Needed: 20,000 a year of the long rail that borders the field of a sliding block puzzle, two to a tray.

Heights are from the top of the tray's floor, sideways positions from its centre line.

- The floor is a wooden board, 139.6 mm long and 114.6 mm wide. The rail stands along its long edge, flush outside.
- End rails 101.6 mm long fit between the two long rails and set the width of the field.
- The rim is 14.5 mm up. A lid rests on it.
- The lid's walls pass 0.7 mm outside the rail and must slip over it easily.
- Blocks slide along the inner face. One may be pushed against it with 100 N, up to 10.5 mm above the floor.
- The tray is lifted out by its sides, by children too. Indoor use.

The floor and the end rails leave (114.6 - 101.6) / 2 = 6.5 mm for the thickness, and the length is the floor's own, 139.6 mm. Running this rail through from end to end gives it the longest possible glue line on the floor, so the corners needn't carry the push.

That push tries to tip the rail outward: 100 N x 10.5 mm = 1,050 N·mm. The glue face, 139.6 x 6.5 mm, has a section modulus of 983 mm³, so the stress is about 1 MPa if the rail spreads the load along its length.

I use acacia with the grain lengthwise, so the length hardly changes with the seasons. The rail is crosscut from a planed strip and needs no routing.

All the top edges and the two outer upright corners are bevelled 0.4 mm. That takes the sharpness off and helps the lid find its way over the tray. The lower edges stay square for the glue.

The model, in FreeCAD:

```python
"""Tray side rail, lying along x with its outer face toward -y.

z = 0 is the top of the tray's floor; y = 0 is the middle of the rail's thickness, 54.05 mm out from the tray's centre line.
"""

import FreeCAD as App
import Part
from FreeCAD import Vector

CELL = 25
ROWS = 5
PLAY = 1.6  # each way; four blocks side by side swell by 1 across the grain
FIELD_L = ROWS * CELL + PLAY
WALL = 6.5
HEIGHT = 32.5
FLOOR_Z = 18  # the playing surface
BEVEL = 0.4  # planed on the rail strip, sanded on the corners and underside of the glued tray
TRAY_L = FIELD_L + 2 * WALL
RAIL_H = HEIGHT - FLOOR_Z

rail = Part.makeBox(TRAY_L, WALL, RAIL_H, Vector(-TRAY_L / 2, -WALL / 2, 0))

# the four top edges and the two upright edges of the outer face
top_edges = [e for e in rail.Edges if e.CenterOfMass.z > RAIL_H - 0.01]
outer_uprights = [
    e
    for e in rail.Edges
    if abs(e.CenterOfMass.z - RAIL_H / 2) < 0.01 and e.CenterOfMass.y < 0
]
result = rail.makeChamfer(BEVEL, top_edges + outer_uprights)

Part.show(result)
```
